Inside a robot's sealed hull, 508 mm wide, this shelf carries about 4 kg of power electrics over the track motors; 120 are made a year. Measured back from the bulkhead and sideways from the centre plane (plus is left, facing the bulkhead), two motor drivers sit at 146, ±140 mm (feet ±88 by ±42), a contactor at 206, 0 (feet ±38 across) and four fuse holders at 408, and -108, 0, 66 and 108 (feet ±38 fore and aft). All take M4 screws. The motors reach 295 mm above ground, and the units stand at 308 mm. The bulkhead offers two M6 threads 80 mm apart at 336 mm, and a post on the centre plane, its top at 304 mm, one at 278 mm back. The vehicle shakes.

One folded sheet does the work of shelf and bracket. It is 4 mm galvanised steel, thick enough to tap M4 for all 18 feet, so nobody has to reach nuts above the motors. The zinc saves painting.

The floor is 454 mm long and 440 wide, and ends 1 mm behind the fuse holders' bases. Its underside clears the motors by 9 mm. A flange turned up at the bulkhead takes the two M6 screws, and a third goes down into the post.

The shelf overhangs the post by 176 mm, so a 22 mm lip stands up along each side to stiffen it. The lips are cut at 45° and the flange tapers beside them, which keeps the folds apart at the corners.

CAD program (FreeCAD, mm):

```python
"""Rear shelf. Hangs on the rear bulkhead by its flange and rests on a post; a lip along each side stiffens it.
x runs forward, with the bulkhead's rear face at x = -144; y runs left from the centre plane, and z up from the ground."""

import FreeCAD as App
import Part
from FreeCAD import Vector

SIDES = (-1, 1)  # right, left; a size that ends in _W is a distance from the centre plane
CLEAR = {3: 3.4, 4: 4.5, 5: 5.5, 6: 6.6, 8: 9, 10: 11, 12: 13.5}  # ISO 273 medium
TUB_T = 8
BULKHEAD_X = (-140, 325)
SHELF_T, SHELF_W, SHELF_Z, SHELF_LIP, SHELF_SCREW_Y, SHELF_SCREW_Z = 4, 220, 308, 22, (-40, 40), 336
REAR_SHELF_END = -598
POSTS = [(-422, 0), *[(x, y) for x in (348, 420) for y in (-82, 82)]]
DRIVER_AT, DRIVER_SCREWS = [(-290, side * 140) for side in SIDES], [(x, y) for x in (-88, 88) for y in (-42, 42)]
CONTACTOR_AT = (-350, 0)
TWO_SCREWS = [(0, -38), (0, 38)]
FUSE_X = -552
FUSE_SCREWS = [(-38, 0), (38, 0)]
CHARGE_FUSE_AT, DRIVER_FUSES_AT, FUSE_AT, SMALL_FUSE_AT = [(FUSE_X, y) for y in (-108, 0, 66, 108)]


def drill(piece, spots, d, depth, way):
    """Plain holes into a face of the piece, from spots on that face."""
    return piece.cut([Part.makeCylinder(d / 2, depth, Vector(*spot), way) for spot in spots])


def polygon(corners):
    points = [Vector(*c) for c in corners]
    return Part.Face(Part.makePolygon([*points, points[0]]))


def bend(a, b, t, r):
    """A quarter bend, inner radius r, up from the edge a-b of the underside of a level sheet t thick."""
    a, b, up = Vector(*a), Vector(*b), Vector(0, 0, t)
    return polygon([a, b, b + up, a + up]).revolve(a + Vector(0, 0, r + t), b - a, 90)


def mirrored(corners):
    return [(x, -y, z) for x, y, z in corners]


def across(corners):
    """A facet that spans the centre plane, from the corners of its left half."""
    return [*corners, *mirrored(corners)[::-1]]


def shifted(spots, by):
    return [(x + by[0], y + by[1]) for x, y in spots]


DRIVER_FEET = [spot for at in DRIVER_AT for spot in shifted(DRIVER_SCREWS, at)]
SWITCHGEAR_FEET = shifted(TWO_SCREWS, CONTACTOR_AT) + [spot for at in (FUSE_AT, DRIVER_FUSES_AT, SMALL_FUSE_AT, CHARGE_FUSE_AT) for spot in shifted(FUSE_SCREWS, at)]

root, z = BULKHEAD_X[0] - TUB_T / 2, SHELF_Z - SHELF_T
r = SHELF_T  # inside the bends
back = r + SHELF_T  # from a sharp corner to the start of its bend
front, side = root - back, SHELF_W - back
flange_w = SHELF_W - 40 * back / SHELF_LIP  # where the flange's sloping ends meet the bend

a, b = (front, side, z), (REAR_SHELF_END, side, z)
lip = [(front, SHELF_W, z + back), (REAR_SHELF_END, SHELF_W, z + back),
       (REAR_SHELF_END, SHELF_W, z + SHELF_LIP), (root - SHELF_LIP, SHELF_W, z + SHELF_LIP)]
flange = across([(root, flange_w, z + back), (root, SHELF_W - 40, z + SHELF_LIP), (root, SHELF_W - 40, SHELF_SCREW_Z + 10)])

plate = polygon(across([a, b])).extrude(Vector(0, 0, SHELF_T))
shelf = plate.multiFuse([
    polygon(lip).extrude(Vector(0, -SHELF_T, 0)),
    polygon(mirrored(lip)).extrude(Vector(0, SHELF_T, 0)),
    polygon(flange).extrude(Vector(-SHELF_T, 0, 0)),
    bend(b, a, SHELF_T, r),
    bend((front, -side, z), (REAR_SHELF_END, -side, z), SHELF_T, r),
    bend((front, flange_w, z), (front, -flange_w, z), SHELF_T, r),
]).removeSplitter()

down = Vector(0, 0, -1)
shelf = drill(shelf, [(root, y, SHELF_SCREW_Z) for y in SHELF_SCREW_Y], CLEAR[6], SHELF_T, Vector(-1, 0, 0))
shelf = drill(shelf, [(x, y, SHELF_Z) for x, y in DRIVER_FEET + SWITCHGEAR_FEET], 4, SHELF_T, down)
shelf = drill(shelf, [(x, y, SHELF_Z) for x, y in POSTS[:1]], CLEAR[6], SHELF_T, down)

result = shelf
Part.show(result)
```
